The turning ring of a dial indicator sets its zero by hand. Heights are from the frame's shoulder, to the front; 200,000 a year.

- Frame spigot: 51.6 mm across, 4.9 mm high. A greased O-ring, 1.5 mm cord on a 49.6 mm groove floor, is centred at 2.6 mm. It must give drag all round, and nothing else may hold the ring on.
- Dial ring: 51.7 mm across, 0.5 mm thick, front face at 6.4 mm, visible to 25.1 mm radius.
- Crystal: 53 mm across, 2 mm thick, rear face at 9 mm or more.
- A clamp presses inward at 27.5 mm radius, from 0.9 to 2.6 mm, with up to 240 N.
- Two spring markers clip over the rim between 5.1 and 12 mm. They hook inside a 26.7 mm radius in front and on a 45 degree edge, 0.4 mm high, behind. Their backs pass at 30 mm radius.
- Light; oil and dust.

Glass-filled PBT resists oil, holds its size and weighs about 6 g here. Moulding also gives the grip, 100 ribs on a 57 mm diameter, at no extra work.

The O-ring does two jobs. It lies in a shallow track of 26.13 mm radius, squeezed by 0.17 mm, or 11%. Behind the track a bead of 25.95 mm radius snaps over it and keeps the bezel on. The mouth opens to 26.45 mm, wider than the free ring, and leads in at 20 degrees. The track is only 0.18 mm deep, so it strips off the core at 0.7% strain.

The skirt is about 1.5 mm thick and 0.15 mm clear of the spigot, which backs it up under the clamp. The dial ring goes in from behind, up to a ledge in front of it; another ledge holds the crystal at 9.2 mm. The markers' 45 degree edge opens to the rear, so the mould needs no slides.

The model, in FreeCAD:

```python
"""Bezel. z runs to the front, from 6.4 mm behind the frame's shoulder."""

from math import radians, tan
import FreeCAD as App
import Part
from FreeCAD import Vector

END_PLAY = 0.05
EDGE = 0.2
DRAFT = 1
FINE_DRAFT = 0.6
SHOULDER = 6.4
RIM = 11.3
GROOVE_D = 49.6
ORING_CORD = 1.5
ORING_SQUEEZE = 0.17
ORING_Z = 9
DIAL_T = 0.5
DIAL_GAP = 0.5
WINDOW_R = 25.2
OUTER_DIAL_Z = RIM + DIAL_T + DIAL_GAP
BEZEL_R, BAND_R, LIP_R, CRYSTAL_R, BEZEL_RIBS, BEZEL_RIB_D = 28.5, 28, 27.6, 26.7, 100, 1.3
SKIRT_R, BEZEL_BORE_R, MOUTH_R, MOUTH_ANGLE = 27.5, 25.95, 26.45, 20
BAND_Z = 11.5
BAND_TOP = 16
CRYSTAL_Z = 15.6
LIP = 18.4
MARKER_CATCH = 0.4


def slope(length, angle):
    return length * tan(radians(angle))


def turned(outline):
    """A body of revolution about z, from its half section as (radius, z)."""
    points = [Vector(r, 0, z) for r, z in outline]
    face = Part.Face(Part.makePolygon(points + points[:1]))
    return face.revolve(Vector(0, 0, 0), Vector(0, 0, 1), 360)


LEDGE_Z = OUTER_DIAL_Z + DIAL_T
TRACK_R = GROOVE_D / 2 + ORING_CORD - ORING_SQUEEZE
BEZEL_INSIDE = [(MOUTH_R, SHOULDER + END_PLAY), (BEZEL_BORE_R, SHOULDER + slope(MOUTH_R - BEZEL_BORE_R, 90 - MOUTH_ANGLE)),
                *[(r, ORING_Z + dz) for r, dz in ((BEZEL_BORE_R, -0.85), (TRACK_R, -0.4), (TRACK_R, 0.4), (BEZEL_BORE_R, 0.85))],
                (BEZEL_BORE_R - slope(LEDGE_Z - ORING_Z, FINE_DRAFT), LEDGE_Z), (WINDOW_R, LEDGE_Z)]
MARKER_TRACK = [(SKIRT_R, BAND_Z), (BEZEL_R - EDGE, BAND_Z), (BEZEL_R - EDGE - MARKER_CATCH, BAND_Z + MARKER_CATCH), (SKIRT_R, BAND_Z + MARKER_CATCH)]

bezel = turned([*BEZEL_INSIDE, (WINDOW_R + slope(CRYSTAL_Z - LEDGE_Z, DRAFT), CRYSTAL_Z), (CRYSTAL_R, CRYSTAL_Z), (CRYSTAL_R, LIP), (LIP_R, LIP),
                (BAND_R - slope(BAND_TOP - BAND_Z, DRAFT), BAND_TOP), (BAND_R, BAND_Z), (SKIRT_R, BAND_Z),
                (SKIRT_R - slope(BAND_Z - SHOULDER, FINE_DRAFT), SHOULDER + END_PLAY)])
lip_edges = [e for e in bezel.Edges if isinstance(e.Curve, Part.Circle) and abs(e.Curve.Radius - LIP_R) < 1e-6]
bezel = bezel.makeFillet(0.5, lip_edges)

# on the -x side, the seam of the cone faces inwards and is buried in the band
rib = Part.makeCone(BEZEL_RIB_D / 2, BEZEL_RIB_D / 2 - slope(BAND_TOP - BAND_Z, DRAFT), BAND_TOP - BAND_Z,
                    Vector(-(BEZEL_R - BEZEL_RIB_D / 2), 0, BAND_Z))
ribs = [rib.rotated(Vector(0, 0, 0), Vector(0, 0, 1), 360 * i / BEZEL_RIBS) for i in range(BEZEL_RIBS)]

result = bezel.fuse(ribs).cut(turned(MARKER_TRACK)).removeSplitter()
Part.show(result)
```
